This screw sets the pressing force of a hand press: it runs in an arm and pushes on a plate below.

Datum: the plate's top face.
- The foot bears on the plate round a 7 mm hole. A flange bolted to the plate traps a collar on the foot and lifts the head by it; its recess is 16.5 mm wide and 3.2 mm high, its bore 10.2 mm.
- The arm is 20 mm thick, with its underside 19.8 mm up at the middle setting and an M10 × 1.5 thread. From there the screw must be able to rise 12.3 mm and sink 8.8 mm.
- On top go an 8.4 mm jam nut and a knob that takes 13 mm of thread.
- While these are tightened, the screw must be held from below, through the 7 mm hole.

Worst thrust is 2,450 N. Make 2,000 a year.

Its length is a sum: 19.8 mm to the arm, 20 mm through it, 8.8 mm of downward travel, 8.4 mm of nut and 13 mm of knob make 70 mm.

I turn it from C45 bar and zinc-plate it. The thrust puts about 47 MPa on the thread's core. The collar is 16 mm wide and 3 mm high, which leaves 0.2 mm of end play under the flange. Its ring round the 7 mm hole bears on the plate with 15 MPa.

The thread starts 6.5 mm above the foot. With the screw right up the arm is at 7.5 mm, so it never runs off the thread.

For holding, the foot has a hexagon socket for a 5 mm key, 4 mm deep. Its corners measure 5.9 mm, so the key passes the plate's hole. The 5.2 mm pilot goes 6 mm deep, leaving chip room for the broach and ending below the thread.

CAD program (FreeCAD, mm):

```python
"""Pressure screw."""

import math

import FreeCAD as App
import Part
from FreeCAD import Vector

SPINDLE_D = 10
SPINDLE_L = 70
COLLAR_D = 16
COLLAR_H = 3
SOCKET_AF, SOCKET_H, PILOT_D, PILOT_H = 5.1, 4, 5.2, 6  # a 5 mm ISO 2936 key in the foot holds the screw while knob and nut are tightened

pilot = Part.makeCylinder(PILOT_D / 2, PILOT_H)

socket_r = SOCKET_AF / 2 / math.cos(math.pi / 6)
corners = [
    Vector(socket_r * math.cos(i * math.pi / 3), socket_r * math.sin(i * math.pi / 3), 0)
    for i in range(6)
]
socket = Part.Face(Part.makePolygon(corners + corners[:1])).extrude(Vector(0, 0, SOCKET_H))

collar = Part.makeCylinder(COLLAR_D / 2, COLLAR_H)
spindle = Part.makeCylinder(SPINDLE_D / 2, SPINDLE_L - COLLAR_H, Vector(0, 0, COLLAR_H))
top_edges = [e for e in spindle.Edges if e.BoundBox.ZMin > SPINDLE_L - 0.01]
spindle = spindle.makeChamfer(1, top_edges)
spindle = collar.fuse(spindle).cut(pilot).cut(socket)

result = spindle
Part.show(result)
```
